We need the top cover of a prosthetic ankle's shank, closing the space round the steel adapter and carrying the charging socket. Take the adapter's axis and the top face of the aluminium frame as datum: the adapter's dome is 40.5 mm across, its pyramid starts 25 mm up, and the receiver clamped on it tilts 7° each way; the frame has clearance holes for M2 screws from below at 26.5 mm either side, 16.5 mm ahead, and 27.5 mm either side, 28 mm behind. The socket, 8 mm in diameter with a 10.2 mm flange, sits 32.8 mm ahead and 9 mm up, under a 15.4 mm round cover that a fingernail lifts from the front; the side covers below end on a wavy line from 5 mm under the datum in front to 23 mm at the sides, and the whole may be 80 × 140 mm. It's worn outdoors and may drop 1 m; 600 a year.

Drops and a visible surface suggest PC-ABS, injection moulded. The side walls are about 3 mm thick. The deck is 2.4 mm measured upright, which is about 2 mm square to its slope.

The deck rises to a 43 mm opening round the dome, 1.25 mm clear of it all round. It ends about 4 mm below the pyramid's base, and its edge is rolled to 1.2 mm, so a receiver up to 38 mm across its foot has room to tilt 7° on the dome, whose radius is 25 mm. A wider one would touch the edge, so the receivers to be used must be measured first.

Screws come from below, so none shows. Four 5.8 mm bosses reach down to the frame and take heat-set M2 inserts. A 1.5 mm rib ties each boss to the side wall.

The socket stands in a well about 16.5 mm wide with an 8.2 mm hole in its floor. A notch 9 mm wide opens the well's front for a finger. The lower edge follows the side covers' wavy line. The plan measures 72 × 110 mm, inside the limit.

CAD program (FreeCAD, mm):

```python
"""Top cap.

X runs across, Y to the rear, Z up. The adapter's axis stands at y = 19 and the frame's top face lies at z = 113.
"""

import math

import FreeCAD as App
import Part
from FreeCAD import Vector

SIDES = (1, -1)
YOKE_TOP = 113
CAP_SCREWS = [(26.5, 2.5), (27.5, 47)]
AXIS_Y = 19  # the adapter's axis, behind the origin
PYRAMID_Z = 138
CAP_EDGE = [(-40, 108.3), (-26, 107.7), (-16, 106.3), (-5.5, 103.2), (8.5, 96.7), (17, 91.4), (22, 89.9), (27, 91), (34, 94), (44, 98.6), (54, 102.2), (64, 104.2), (76, 104.6), (90, 104.6)]
CAP_ROW = (36, -32.3, 77.5, 24, 2.2, 3.15)
CAP_WALL, INSERT_HOLE, CAP_BOSS, CAP_RIB = 3.2, 3, 5.8, 1.5
CAP_ARCH = [(-33, 4.8), (-15, 2.2), (5, 0.5), (24, 0), (35, 0.6), (45, 2), (54, 4.4), (62, 7.8), (70, 11.8), (78, 16)]  # how far the rim sinks, along y
RIM = [(0.5, 120), (0.8, 122.3), (1.7, 124.7), (3.2, 126.8), (4.8, 127.8), (6, 127.4)]  # inset, height at the middle
DECK = [(0.35, 130.2), (0.7, 132.6), (0.92, 133.9), (1, 134.1)]  # share of the way to the ring, height
RING_R, OPENING_D, OPENING_ROUND = 21.2, 43, 1.2
PORT_Y = -13.8
PORT_WELL = 16.6
PORT_FLOOR = 122
NOTCH_W = 9
NOTCH_Y = -24.8
NOTCH_ROUND = 1.5
SOCKET_D = 8


def between(table, at):
    """Reads a table of (a, b) at a."""
    k = min(max(sum(p[0] <= at for p in table), 1), len(table) - 1)
    (a0, b0), (a1, b1) = table[k - 1], table[k]
    return b0 + (b1 - b0) * (at - a0) / (a1 - a0)


def section(half, front, rear, widest, full_front, full_rear, steps=12):
    """Points (x, y) of the right half of a level section, from front to rear; both ends lean for draft."""
    points = []
    for end, power in ((front, full_front), (rear, full_rear)):
        fine = []
        for k in range(201):
            t = k * math.pi / 400
            x = half * math.sin(t) ** (2 / power)
            y = widest + (end - widest) * (1 - 0.02 * x / abs(end - widest)) * abs(math.cos(t)) ** (2 / power)
            fine.append((x, y))
        run = [0]
        for a, b in zip(fine, fine[1:]):
            run.append(run[-1] + math.dist(a, b))
        columns = [list(zip(run, column)) for column in zip(*fine)]
        quarter = [tuple(between(column, run[-1] * k / steps) for column in columns) for k in range(steps + 1)]
        points += quarter[-2::-1] if points else quarter
    return points


def spline(points, start, end):
    """A cubic edge through points one unit of parameter apart, with the given derivatives at its ends."""
    last = len(points) - 1
    slopes = [start, *[Vector() for _ in range(last - 1)], end]
    for _ in range(40):  # settles the slopes for continuous curvature
        for k in range(1, last):
            slopes[k] = ((points[k + 1] - points[k - 1]) * 3 - slopes[k - 1] - slopes[k + 1]) * 0.25
    third = 1 / 3
    poles = [points[0], points[0] + start * third]
    for k in range(1, last):
        poles.append((points[k] + slopes[k] * third) * 2 - (points[k + 1] - slopes[k + 1] * third))
    poles += [points[-1] - end * third, points[-1]]
    curve = Part.BSplineCurve()
    curve.buildFromPolesMultsKnots(poles, [4] + [1] * (last - 1) + [4], [float(k) for k in range(last + 1)], False, 3)
    return curve.toShape()


def ring(points, height):
    """The section as a wire, at a height that may vary with y."""
    right = [Vector(x, y, height(y) if callable(height) else height) for x, y in points]
    start = Vector(1, 0.02, 0) * (right[1] - right[0]).Length
    end = Vector(-1, 0.02, 0) * (right[-1] - right[-2]).Length
    edge = spline(right, start, end)
    return Part.Wire([edge, edge.mirror(Vector(0, 0, 0), Vector(1, 0, 0))])


def lofted(*bands):
    """A solid from bands of sections; a crease lies where two bands meet."""
    faces = [face for band in bands for face in Part.makeLoft(band, False, len(band) == 2, False, 8).Faces]
    skin = Part.makeCompound([*faces, Part.Face(bands[0][0]), Part.Face(bands[-1][-1])])
    skin.sewShape()
    solid = Part.Solid(skin.Shells[0])
    if not solid.isValid():
        solid.fix(1e-7, 1e-7, 1e-3)
    return solid


def cap_section(inset, share=0.0):
    """The top cap's plan, inset, and drawn by share toward the ring round the dome."""
    half, front, rear, *rest = CAP_ROW
    points = []
    for x, y in section(half - inset, front + inset, rear - inset, *rest):
        t = math.atan2(x, AXIS_Y - y)
        u, v = RING_R * math.sin(t), AXIS_Y - RING_R * math.cos(t)
        points.append((x + (u - x) * share, y + (v - y) * share))
    return points


def arched(z, share=0.0):
    """A height that sinks to front and rear; at the rear the rim flattens."""

    def height(y):
        flat = 0.06 * max(between(CAP_ARCH, y) - 5, 0) * max(RIM[-1][1] - z - 2.5, 0)
        return z - (1 - share) * between(CAP_ARCH, y) + flat

    return height


def cap_body():
    hem = [ring(cap_section(inset), lambda y: between(CAP_EDGE, y) + up) for inset, up in ((2.2, -1.5), (0.6, 0.4), (0, 2.4))]
    rim = [ring(cap_section(inset), arched(z)) for inset, z in RIM]
    deck = [ring(cap_section(RIM[-1][0], share), arched(z, share)) for share, z in DECK]
    return lofted([ring(cap_section(3), 80), hem[0]], hem, [hem[-1], rim[0]], rim, [rim[-1], *deck])


def cap_room(wall=CAP_WALL):
    under = 0.75 * wall
    shoulder = [ring(cap_section(wall + inset), arched(z - under)) for inset, z in ((0.5, 122), (1.2, 125), (3.2, 127.2))]
    deck = [ring(cap_section(wall + 3.2, share), arched(z - under, share)) for share, z in (DECK[0], DECK[1], DECK[3])]
    return lofted([ring(cap_section(wall - 0.2), 78), shoulder[0]], shoulder, [shoulder[-1], *deck])


def under_cap():
    points = [Vector(-50, y, z) for y, z in CAP_EDGE]
    curve = Part.BSplineCurve()
    curve.interpolate(points)
    corners = [points[-1], Vector(-50, CAP_EDGE[-1][0], -30), Vector(-50, CAP_EDGE[0][0], -30), points[0]]
    lines = [Part.LineSegment(a, b).toShape() for a, b in zip(corners, corners[1:])]
    return Part.Face(Part.Wire([curve.toShape(), *lines])).extrude(Vector(100, 0, 0))


CAP_POSTS = [(side * x, y) for x, y in CAP_SCREWS for side in SIDES]


def port_outline(z, by):
    """The round well with its notch to the front, grown by an offset, at height z."""
    x, y = NOTCH_W / 2, NOTCH_Y - PORT_Y
    a = math.atan2(y, x) + math.acos(PORT_WELL / 2 / math.hypot(x, y))  # where the notch's side touches the well
    corner_x = x - NOTCH_ROUND * (1 + math.sin(a)) / math.cos(a)
    corner_y = NOTCH_Y + NOTCH_ROUND
    arcs = []
    for centre, r, start, end in (
        (Vector(corner_x, corner_y, z), NOTCH_ROUND + by, -math.pi / 2, a),
        (Vector(0, PORT_Y, z), PORT_WELL / 2 + by, a, math.pi - a),
        (Vector(-corner_x, corner_y, z), NOTCH_ROUND + by, math.pi - a, 3 * math.pi / 2),
    ):
        arcs.append([centre + Vector(math.cos(t), math.sin(t), 0) * r for t in (start, (start + end) / 2, end)])
    edges = []
    for arc, after in zip(arcs, [*arcs[1:], arcs[0]]):
        edges += [Part.Arc(*arc).toShape(), Part.LineSegment(arc[2], after[0]).toShape()]
    return Part.Wire(edges)


def port_well():
    return Part.makeLoft([port_outline(PORT_FLOOR, -0.1), port_outline(PYRAMID_Z, 0.2)], True, True)


def opening():
    """The cutter for the opening, about Z, with its rolled edge."""
    r = OPENING_D / 2
    corner = Vector(r, 0, -0.7)
    u = Vector(0, 0, -1)
    v = Vector(3, 0, 1.7).normalize()
    half = u.getAngle(v) / 2
    start = corner + u * (OPENING_ROUND / math.tan(half))
    middle = corner + (u + v).normalize() * (OPENING_ROUND / math.sin(half) - OPENING_ROUND)
    end = corner + v * (OPENING_ROUND / math.tan(half))
    lines = Part.makePolygon([end, Vector(r + 3, 0, 1), Vector(0, 0, 1), Vector(0, 0, -6), Vector(r, 0, -6), start])
    profile = Part.Face(Part.Wire([Part.Arc(start, middle, end).toShape(), *lines.Edges]))
    return profile.revolve(Vector(0, 0, 0), Vector(0, 0, 1), 360)


post_height = PYRAMID_Z - YOKE_TOP
posts = []
for x, y in CAP_SCREWS:
    boss = Part.makeCone(CAP_BOSS / 2, CAP_BOSS / 2 + 0.3, post_height, Vector(x, y, YOKE_TOP))
    # a rib ties each boss to the wall
    low, high = CAP_RIB / 2, CAP_RIB / 2 + 0.3
    side = Part.makePolygon([
        Vector(x, y - low, YOKE_TOP),
        Vector(x, y + low, YOKE_TOP),
        Vector(x, y + high, PYRAMID_Z),
        Vector(x, y - high, PYRAMID_Z),
        Vector(x, y - low, YOKE_TOP),
    ])
    rib = Part.Face(side).extrude(Vector(x / 2, 0, 0))
    post = boss.fuse(rib).removeSplitter()
    posts += [post, post.mirror(Vector(0, 0, 0), Vector(1, 0, 0))]

inside = Part.makeLoft([port_outline(PORT_FLOOR - 2, 1.8), port_outline(PYRAMID_Z, 2.1)], True, True)
inside = inside.multiFuse(posts).common(cap_room(CAP_WALL / 2))

cap = cap_body().cut(cap_room()).cut(under_cap()).fuse(inside)

insert_room = cap_room(CAP_WALL - 0.8)
for x, y in CAP_POSTS:  # for heat-set inserts, cored up to the deck
    core = Part.makeCone(INSERT_HOLE / 2, INSERT_HOLE / 2 - 0.25, post_height, Vector(x, y, YOKE_TOP))
    cap = cap.cut(core.common(insert_room))

cap = cap.cut(port_well())
cap = cap.cut(Part.makeCylinder(SOCKET_D / 2 + 0.1, 3, Vector(0, PORT_Y, PORT_FLOOR - 3)))
# the rolled edge leaves the receiver room to tilt
cap = cap.cut(opening().translated(Vector(0, AXIS_Y, DECK[-1][1] - 0.1)))

result = cap
Part.show(result)
```
